A boring head's taper shank is pulled onto its flange, and later pushed off again, by one screw on the axis, which must give 27 kN at 70 N·m. Taking the head's seat in the flange as datum, the recess in front is 25 mm across and 8 mm deep, and the wall of the next piece stands 1 mm beyond its mouth, so the screw is captive. Behind the seat lies a 17 mm hole; the shank's M16 thread starts 10 mm back and is 26 mm deep. The only access is from the rear, through a 14 mm bore, with an 8 mm hexagon key. It is undone when the head changes spindles; 2,000 a year.

Since the key comes from behind, the socket goes in the threaded end and the head stays plain. The screw is turned and threaded in one chucking from 42CrMo4, then broached, hardened and blackened.

The head is 24 mm across and 8 mm thick, flush with its recess. When the screw is undone, the head meets the wall 1 mm in front and the thread pushes the shank off.

The stem is 32 mm long, which puts 22 mm of thread in the shank. A relief 13 mm across and 6 mm long lets the thread run out. It is the weakest section under full load: 27,000 / 133 = 203 MPa.

The hexagon is 8.05 mm across flats and 10 mm deep, over a bore that goes 2 mm deeper as chip room for the broach. Its corners leave about 2 mm of wall inside the thread's root.

The model, in OpenSCAD:

```openscad
// Draw screw.

$fn = 96;

EDGE = 1;
STUD_M = 16;
DRAW_M = STUD_M;
DRAW_L = 32;
DRAW_HEAD_D = 24;
DRAW_HEAD_L = 8;
DRAW_RELIEF_D = 13;
DRAW_RELIEF_W = 6;
DRAW_AF = 8.05;  // takes an ISO 2936 key of 8
DRAW_HEX_DEPTH = 10;
DRAW_BORE_D = 8.1;
DRAW_BORE_DEPTH = 12;
eps = 0.01;

module hex_socket(across_flats, top, depth) {
    translate([0, 0, top - depth - eps])
        cylinder(d = across_flats / cos(30), h = depth + eps, $fn = 6);
}

head = DRAW_HEAD_D / 2;
crest = DRAW_M / 2;
relief = DRAW_RELIEF_D / 2;

difference() {
    rotate_extrude()
        polygon([
            [0, -DRAW_L], [crest - EDGE, -DRAW_L], [crest, -DRAW_L + EDGE],
            [crest, -DRAW_RELIEF_W], [relief, -DRAW_RELIEF_W],
            [relief, 0], [head, 0], [head, DRAW_HEAD_L], [0, DRAW_HEAD_L]
        ]);
    translate([0, 0, -DRAW_L - eps])
        cylinder(d = DRAW_BORE_D, h = DRAW_BORE_DEPTH + eps);
    hex_socket(DRAW_AF, DRAW_HEX_DEPTH - DRAW_L, DRAW_HEX_DEPTH);
}
```
